A belt drive on a robot's wrist needs a cover against fingers and dust. It sits on one face of a 19 mm thick frame and must come off with a screwdriver or key for belt changes.

Seen from the cover's side, with the lower shaft as datum:

- The frame's outline is two arcs and their tangents: radius 50 mm round the lower shaft, and 40 mm round a point 211 mm above it.
- A tab of the frame, 60 mm wide, leaves at the top.
- The lower shaft and pulley reach 47.7 mm out from the frame's face.
- Four pillars with M4 threads stand 49.7 mm out, 32 mm either side of the centreline, at heights of 70 and 122 mm.

Motor and gear give off some heat inside. The wrist brakes hard, but nothing rests on the cover. Expect 5 to 40 °C. Yearly number: 300.

The cover is a deep, smooth shell with rounded ends. Bending it from sheet would mean rolling and welding a curved wall, so I mould it in ABS.

Its wall is 2.5 mm, its depth 68.5 mm. The flat face rests on the pillars, which keeps it 2 mm clear of the turning shaft. The rim reaches 16 mm over the frame's edge with a gap of about 2 mm.

The walls have 1.5° of draft and the outer edge a 9 mm radius. Everything opens in the mould's direction. The way for the tab, at least 70 mm wide, and six vents in the rim are notches that start at the open side and narrow inward. The core shuts them off, and no slides are needed. That keeps the tool simple. The vents are 6 mm wide at the rim and about 5 mm past the frame, to keep fingers out: the upper pulley turns about 24 mm behind the wall's outside, and ISO 13857 asks for 80 mm behind a slot of 8 to 10 mm, but only 10 mm behind one of 4 to 6 mm. Finger reach is still to be tested.

Four 4.5 mm holes in the face take M4 screws from outside, so the belt is reached by undoing those alone.

CAD program (build123d, mm):

```python
"""Oval cover."""

import math
from dataclasses import dataclass
from functools import cache
from build123d import *

PLATE_19 = 19.05
CLEARANCE = {3: 3.4, 4: 4.5, 5: 5.5, 6: 6.6, 8: 9, 10: 11, 12: 13.5, 16: 17.5}
COUNTERBORE = {4: 8, 5: 10, 6: 11, 8: 15, 10: 18}
CAP, BUTTON, SUNK = "ISO4762", "ISO7380", "ISO10642"
HEADS = {CAP: {3: (5.5, 3), 4: (7, 4), 5: (8.5, 5), 6: (10, 6), 8: (13, 8), 10: (16, 10), 16: (24, 16)},
         BUTTON: {3: (5.7, 1.65), 4: (7.6, 2.2), 5: (9.5, 2.75), 6: (10.5, 3.3), 8: (14, 4.4), 10: (17.5, 5.5)},
         SUNK: {6: (13.44, 3.72)}}


@dataclass(frozen=True)
class Guide:
    """A profile rail and its ball block, to ISO 12090."""
    width: float
    height: float
    waist: float
    pitch: float
    screw: int
    hole: float
    head: float
    sink: float
    top: float
    gap: float
    block_w: float
    body_w: float
    flange: float
    block_l: float
    steel_l: float
    along: float
    across: float
    thread: int
    deep: float
    port: float


GUIDE_20 = Guide(20, 17.5, 14.6, 60, 5, 6, 9.5, 8.5, 30, 4.6, 44, 44, 8, 92.2, 65.2, 50, 32, 5, 7, 24)
ARM_Y = -233
STAGE_X = -100
BLOCK_PLATE_T = 12.7
ARM_FACE = STAGE_X - GUIDE_20.top - BLOCK_PLATE_T
FLIP_Z = 140
FRAME_X, FRAME_R, FRAME_CROWN_Z, FRAME_TAB = ARM_FACE + PLATE_19, (50, 40), 351, 60
OVAL_X, OVAL_GAP, OVAL_WALL, OVAL_DRAFT, OVAL_EDGE = (-140, -71.5), 2, 2.5, 1.5, 9
OVAL_SCREWS_AT, OVAL_NOTCH_Z = [(y, z) for y in (-32, 32) for z in (210, 262)], (160, 262, 330)
WAYS = {"+x": (1, 0, 0), "-x": (-1, 0, 0), "+y": (0, 1, 0), "-y": (0, -1, 0), "+z": (0, 0, 1), "-z": (0, 0, -1)}
HIGH = (Align.CENTER, Align.CENTER, Align.MAX)


def place(origin, z="+z", x=None):
    """A piece's origin, and the ways that its own z and x point."""
    return Location(Plane(origin, x_dir=WAYS[x or ("+y" if z[1] == "x" else "+x")], z_dir=WAYS[z]))


def within(parents, z, points, flip=False):
    """The same points at height z in each of several pieces."""
    return [parent * Pos(x, y, z) * Rot(180 * flip, 0, 0) for parent in parents for x, y in points]


FRAME, OVAL = (place((x, ARM_Y, FLIP_Z), "+x") for x in (ARM_FACE, OVAL_X[0]))
PILLARS = within([FRAME], PLATE_19, [(y, z - FLIP_Z) for y, z in OVAL_SCREWS_AT])
PILLAR_L = OVAL_X[1] - OVAL_WALL - FRAME_X


@dataclass(frozen=True)
class Screws:
    """Screws of one size. A seat lies under a head and looks away from the shank; grip is what the screw passes before its thread."""
    name: str
    standard: str
    d: int
    length: int
    grip: float
    seats: list

    def placed(self):
        return [seat * make_screw(self.standard, self.d, self.length) for seat in self.seats]


OVAL_SCREWS = Screws("Oval cover screw", BUTTON, 4, 8, OVAL_WALL, within(PILLARS, PILLAR_L + OVAL_WALL, [(0, 0)]))


def bore(seats, own, d, start, end):
    """Holes of diameter d from `start` to `end` below each seat, in the piece that stands at `own`."""
    with Locations(*(own.inverse() * seat * Pos(0, 0, -start) for seat in seats)):
        Cylinder(d / 2, end - start, align=HIGH, mode=Mode.SUBTRACT)


def clearance(screws, own, sunk=False):
    """The screws' clearance holes, counterbored if the heads are sunk."""
    bore(screws.seats, own, CLEARANCE[screws.d], -0.5, screws.grip)
    if sunk:
        bore(screws.seats, own, COUNTERBORE[screws.d], -35, 0)


def outline(corners, plane=Plane.XY):
    """A polygon; a third number rounds that corner."""
    with BuildSketch(plane) as sketch:
        Polygon(*(c[:2] for c in corners), align=None)
        for x, y, radius in (c for c in corners if len(c) == 3):
            fillet(sketch.vertices().sort_by_distance((x, y, 0))[0], radius)
    return sketch.sketch


def turned(profile):
    """Half a section, as (radius, z), to revolve about z."""
    return outline(profile, Plane.XZ)


def oval(low, high, apart, plane=Plane.XY):
    """Two circles, the second `apart` along y, and their tangents."""
    lean = math.asin((low - high) / apart)
    c, s = math.cos(lean), math.sin(lean)
    with BuildSketch(plane) as sketch:
        with BuildLine():
            ThreePointArc((-low * c, low * s), (0, -low), (low * c, low * s))
            Line((low * c, low * s), (high * c, apart + high * s))
            ThreePointArc((high * c, apart + high * s), (0, apart + high), (-high * c, apart + high * s))
            Line((-high * c, apart + high * s), (-low * c, low * s))
        make_face()
    return sketch.sketch


Y = (0, 1, 0)
Z = (0, 0, 1)


@cache
def oval_body(inset):
    """The oval cover's outside, or the room in it; z runs from the rim to the face."""
    grown = OVAL_GAP + OVAL_WALL - inset
    with BuildPart() as body:
        extrude(oval(FRAME_R[0] + grown, FRAME_R[1] + grown, FRAME_CROWN_Z - FLIP_Z), OVAL_X[1] - OVAL_X[0] - inset, Z, taper=OVAL_DRAFT)
        fillet(body.faces().sort_by(Axis.Z)[-1].edges(), OVAL_EDGE - inset)
    return body.part


@cache
def oval_notches():
    """The way for the frame's tab, and the vents in the rim."""
    tab = FRAME_X + 1 - OVAL_X[0]
    with BuildPart() as notches:
        extrude(outline([(-FRAME_TAB / 2 - 6, 0), (FRAME_TAB / 2 + 6, 0), (FRAME_TAB / 2 + 5, tab), (-FRAME_TAB / 2 - 5, tab)], Plane.XZ.offset(FLIP_Z - FRAME_CROWN_Z)), 60, Y)
        for z in OVAL_NOTCH_Z:
            extrude(outline([(z - FLIP_Z - 3, 0), (z - FLIP_Z + 3, 0), (z - FLIP_Z + 2, 34), (z - FLIP_Z - 2, 34)], Plane.YZ), 60, both=True)  # at most 6 wide, to keep fingers from the pulleys
    return notches.part


@cache
def make_screw(standard, d, length):
    head, high = HEADS[standard][d]
    r, key = d / 2, {CAP: 0.8, BUTTON: 0.6, SUNK: 0.66}[standard] * d
    tip = [(0, -length), (r - 0.1 * d, -length), (r, 0.1 * d - length)]
    top = {CAP: [(r, 0), (head / 2, 0), (head / 2, 0.9 * high), (0.45 * head, high), (0, high)],
           BUTTON: [(r, 0), (head / 2, 0), (head / 2, 0.2 * high), (0.4 * head, 0.68 * high), (0.25 * head, high), (0, high)],
           SUNK: [(r, -high), (head / 2, 0), (0, 0)]}[standard]
    with BuildPart() as screw:
        revolve(turned(tip + top), Axis.Z)
        with BuildSketch(Plane.XY.offset(top[-1][1])):
            RegularPolygon(key / 2, 6, major_radius=False)
        extrude(amount=-0.55 * high, mode=Mode.SUBTRACT)
    return screw.part


with BuildPart() as cover:
    add(oval_body(0))
    add(oval_body(OVAL_WALL), mode=Mode.SUBTRACT)
    add(oval_notches(), mode=Mode.SUBTRACT)
    clearance(OVAL_SCREWS, OVAL)

result = cover.part
```
